This link belongs to a hinged hip belt that carries a 40 kg payload from a back plate round to the leg. It sits second from the plate, on each side, so we need 200 a year.

Its two hinge pins are upright, 6 mm in diameter and 36 mm apart. Both neighbours are 44 mm tall and, at these hinges, 12 mm thick, with their inner faces flush. Each hinge divides the height into five equal bands. The rear neighbour fills three of them and the front one fills two.

With the wearer on one leg, the rear hinge bears 55 N m and the front one 41 N m, bending the belt downward and twisting it. A hard step down raises both 2.5 times.

A 1.5 mm plastic shell lies against the inner face. Two posts, 5.4 mm in diameter, come through it midway between the pins, 13 mm above and below mid-height. They reach 8.5 mm into the link. Button-head M4 screws close them, and the heads must not stand proud.

At the rear hinge two knuckles sit 17.6 mm apart, so 55 N m puts about 3.1 kN on each. Beside the 6.05 mm bore there are two walls of 2.97 mm over a height of 8.6 mm, or 51 mm², which gives 61 MPa, or about 152 on a hard step. That suits 7075-T6, milled from plate and hard anodised.

The gaps between knuckles are 0.2 mm taller than their bands, so the hinge turns freely.

Each post runs in a 5.6 mm hole. An 11 mm counterbore, 3.5 mm deep, puts the screw's seat level with the post's end, so the screw clamps the post and not the link. The head stays below the surface.

A 13 × 13 mm pocket in the back removes metal between the two screws. It stops 6 mm short of the gap at the two-knuckle end, because that bridge carries the twist. Under the shallow field on the outer face its floor is 1.2 mm thick.

The model, in CadQuery:

```python
"""Heavy link.

The origin is on the front hinge's axis, at mid-height. x runs back to the rear hinge, y is upright, and z points outward, away from the shell.
"""

import cadquery as cq

CUTTER_R = 1.6  # smallest milled inside corner
LINK_PITCH, LINK_H, LINK_SCREW_Z, KNUCKLE_GAP = 36, 44, 13, 0.2
ROOT_T = 12  # on one leg the two hinges next to the plate bear 55 and 41 N m, and the first thin one 27
PIN, KNUCKLE_R, KNUCKLE_DEPTH = 6, 5, 7.5  # the pin, the knuckles' round, and the depth of the gaps between them
HINGE_PLAY = 0.05
LINK_SCREWS = [(LINK_PITCH / 2, row * LINK_SCREW_Z) for row in (1, -1)]
POCKET_D = 11
FIELD_W = 14
FIELD_DEPTH = 0.8
LINK_WALL = 2  # over the pocket in the back before the field is cut, and, along the belt, between it and the gaps at the three-knuckle end; half of this is left beside each counterbore
LINK_BRIDGE = 6  # the metal that joins a link's pair of knuckles, and carries the belt's twist
POST_L = 10
POST_HOLE = 5.6
SHELL_T = 1.5


def knuckle_cuts(x, way, count):
    """What is cut from a link's end at x, which points toward way, to leave two or three knuckles."""
    band = LINK_H / 5
    cuts = cq.Workplane("XY")
    for k in ((-1, 1) if count == 3 else (-2, 0, 2)):
        spare = 20 * (abs(k) == 2)
        y = k * band + (spare / 2 if k > 0 else -spare / 2)
        cuts = cuts.add(
            cq.Workplane("XY")
            .box(20, band + KNUCKLE_GAP + spare, 2 * ROOT_T)
            .edges("|Z")
            .fillet(CUTTER_R)
            .translate((x + way * (10 - KNUCKLE_DEPTH), y, 0))
        )
    return cuts.combine()


def link_pocket():
    """The lightening pocket in the back of the link. It lies behind the middle knuckle"""
    first, last = KNUCKLE_DEPTH + LINK_WALL, LINK_PITCH - KNUCKLE_DEPTH - LINK_BRIDGE
    return (
        cq.Workplane("XY", origin=((first + last) / 2, 0, -ROOT_T / 2))
        .box(
            last - first,
            2 * LINK_SCREW_Z - POCKET_D - LINK_WALL,
            ROOT_T - LINK_WALL,
            centered=(True, True, False),
        )
        .edges("|Z")
        .fillet(3.5)
    )


pin_holes = (
    cq.Workplane("XZ")
    .pushPoints([(0, 0), (LINK_PITCH, 0)])
    .circle((PIN + HINGE_PLAY) / 2)
    .extrude(LINK_H, both=True)
)

link = (
    cq.Workplane("XY", origin=(LINK_PITCH / 2, 0, 0))
    .box(LINK_PITCH + ROOT_T, LINK_H, ROOT_T)
    .edges("|Y")
    .fillet(KNUCKLE_R)
    .cut(knuckle_cuts(0, -1, 3))
    .cut(knuckle_cuts(LINK_PITCH, 1, 2))
    .cut(pin_holes)
)

link = (
    link.copyWorkplane(cq.Workplane("XY", origin=(0, 0, ROOT_T / 2)))
    .pushPoints(LINK_SCREWS)
    .cboreHole(POST_HOLE, POCKET_D, ROOT_T + SHELL_T - POST_L)
)

field = (
    cq.Workplane("XY", origin=(LINK_PITCH / 2, 0, ROOT_T / 2))
    .slot2D(2 * LINK_SCREW_Z + FIELD_W, FIELD_W, 90)
    .extrude(-FIELD_DEPTH)
)

result = link.cut(field).cut(link_pocket())
```
